A robot gripper has two pairs of jaws. Each pair slides on two rods held between two end plates, which hang from a yoke. Design the end plate; 48 a year.

Datum is the point midway between the rods' axes. The yoke is 126 wide and 230 long; its underside is 90 mm above the datum, and a plate goes under each end. The rods are hardened, 20 mm in diameter, 217 long with 1 mm chamfers, and 108 apart. They must be captive but replaceable. An open jaw reaches out to 96 mm from the yoke's middle.

At one end of each pair, an M18 proximity switch looks at the jaw from 43 mm below the datum. Its flange nut is 38 mm across, and its 4 mm cable runs up to the yoke.

Closing the jaws pushes the rods up with 1.4 kN at each plate. The rods must stay parallel. Expect concrete dust and oil; every kilogram is lifted.

Parallel rods need accurate bores, and the plate rides on the tool, so I mill it from 6061-T6 and anodise it.

It is 15 mm thick. Flush with the yoke's end, its inner face is 100 mm from the middle, 4 mm clear of an open jaw. It is 150 mm wide at the rods and narrows to the yoke's 126 mm.

The rods sit in reamed blind seats, 9 mm deep, which shut them in with 1 mm of play in length. A 12 mm hole behind each lets a drift push it out. With the play all at one end and the chamfer taken off, 7 mm of rod still bear in that seat: 700 / (20 × 7) = 5 MPa, which the aluminium carries easily.

Two M8 threads and two 6 mm dowel holes in the top edge fix the plate to the yoke.

A round lug, 96 mm across, holds the switch in an M18 × 1 thread, where its nut locks it. Its outer face is cut back by 5 mm for the nut, and a channel 32 mm wide leads the cable up. All four plates are alike.

The part in build123d (millimetres):

```python
"""Jaw plate. A shouldered block that holds the guide rods, and under it a round lug for the switch that reports open jaws; its origin is between the rods, on its outer face, with y up and z toward the jaws."""

from build123d import *

def grid(xs, ys, z=0):
    return [(x, y, z) for x in xs for y in ys]


def corners(x, y, z=0):
    return grid((-x, x), (-y, y), z)


PLATE = 15
TOOL_Z = 2390
TOOL_RECESS = 4
FRAME_T = 20
FRAME_H = 194
HEAD_TOP_Z = TOOL_Z + TOOL_RECESS
FLOOR_Z = HEAD_TOP_Z - 2 * FRAME_T - FRAME_H
GRIP_BEAM = (380, 160, 25)
FLOAT_GAP = 60
GRIP_BEAM_Z = FLOOR_Z - FLOAT_GAP - GRIP_BEAM[2]
JAW_CYLINDER_L = 155
YOKE = (126, 230, 20)
YOKE_Z = GRIP_BEAM_Z - JAW_CYLINDER_L - YOKE[2]
YOKE_SCREWS, YOKE_DOWELS, YOKE_DOWEL = corners(48, (YOKE[1] - PLATE) / 2), corners(28, (YOKE[1] - PLATE) / 2), (6, 30)
JAW_PLATE_W, JAW_PLATE_KNEE_Z, JAW_PLATE_STEP, JAW_PLATE_CHANNEL = 150, 1790, 5, 32
JAW_LUG = 96
JAW_LUG_R = 11
JAW_SWITCH_Z = 1767
JAW_RODS_X = (-54, 54)
JAW_ROD_Z = 1810
JAW_ROD_SEAT = 9
JAW_ROD = 20
DRIFT_HOLE = 12  # to push a rod out of its seat
WAYS = {"+X": (1, 0, 0), "-X": (-1, 0, 0), "+Y": (0, 1, 0), "-Y": (0, -1, 0), "+Z": (0, 0, 1), "-Z": (0, 0, -1)}
DOWNWARD = (Align.CENTER, Align.CENTER, Align.MAX)
CUT = Mode.SUBTRACT


def at(x=0, y=0, z=0, up="+Z", along=None):
    """A place whose z points up that way and whose x points along."""
    along = along or ("+Y" if up[1] == "X" else "+X")
    return Location(Plane((x, y, z), x_dir=WAYS.get(along, along), z_dir=WAYS.get(up, up)))


def drill(d, spots, depth, up="+Z"):
    """Holes that enter at spots, on a face that looks up that way."""
    with Locations(*[at(*spot, up) for spot in spots]):
        Cylinder(d / 2, depth, align=DOWNWARD, mode=CUT)


def through(d, spots, thickness):
    drill(d, spots, thickness, "-Z")


def block(x, y, z, mode=Mode.ADD):
    """A block between pairs of coordinates; a single number is a size about the middle."""
    x, y, z = [v if isinstance(v, tuple) else (-v / 2, v / 2) for v in (x, y, z)]
    with Locations((sum(x) / 2, sum(y) / 2, sum(z) / 2)):
        Box(abs(x[1] - x[0]), abs(y[1] - y[0]), abs(z[1] - z[0]), mode=mode)


JAW_PLATE_TOP = YOKE_Z - JAW_ROD_Z
JAW_PLATE_KNEE, JAW_LUG_AT = JAW_PLATE_KNEE_Z - JAW_ROD_Z, JAW_SWITCH_Z - JAW_ROD_Z

with BuildPart() as plate:
    top, knee, half, neck = JAW_PLATE_TOP, JAW_PLATE_KNEE, JAW_PLATE_W / 2, YOKE[0] / 2
    shoulder = top - 2 * (half - neck)
    with BuildSketch() as face:
        Polygon((-half, knee), (half, knee), (half, shoulder), (neck, top), (-neck, top), (-half, shoulder), align=None)
        with Locations((0, JAW_LUG_AT)):
            Circle(JAW_LUG / 2)
            Rectangle(JAW_LUG, knee - JAW_LUG_AT, align=(Align.CENTER, Align.MIN))
        fillet([v for v in face.vertices() if abs(v.Y - knee) < 1 and abs(v.X) < neck], JAW_LUG_R)
    extrude(amount=PLATE)
    block(JAW_PLATE_W, (JAW_LUG_AT - JAW_LUG / 2, knee), (0, JAW_PLATE_STEP), CUT)
    block(JAW_PLATE_CHANNEL, (knee, top), (0, JAW_PLATE_STEP), CUT)
    drill(JAW_ROD, grid(JAW_RODS_X, [0], PLATE), JAW_ROD_SEAT)
    through(DRIFT_HOLE, grid(JAW_RODS_X, [0]), PLATE)
    through(18, [(0, JAW_LUG_AT, 0)], PLATE)
    for d, spots, depth in ((8, YOKE_SCREWS, 22), (YOKE_DOWEL[0], YOKE_DOWELS, YOKE_DOWEL[1] / 2 + 1)):
        drill(d, [(x, top, PLATE / 2) for x, _, _ in spots[::2]], depth, "+Y")

result = plate.part
```
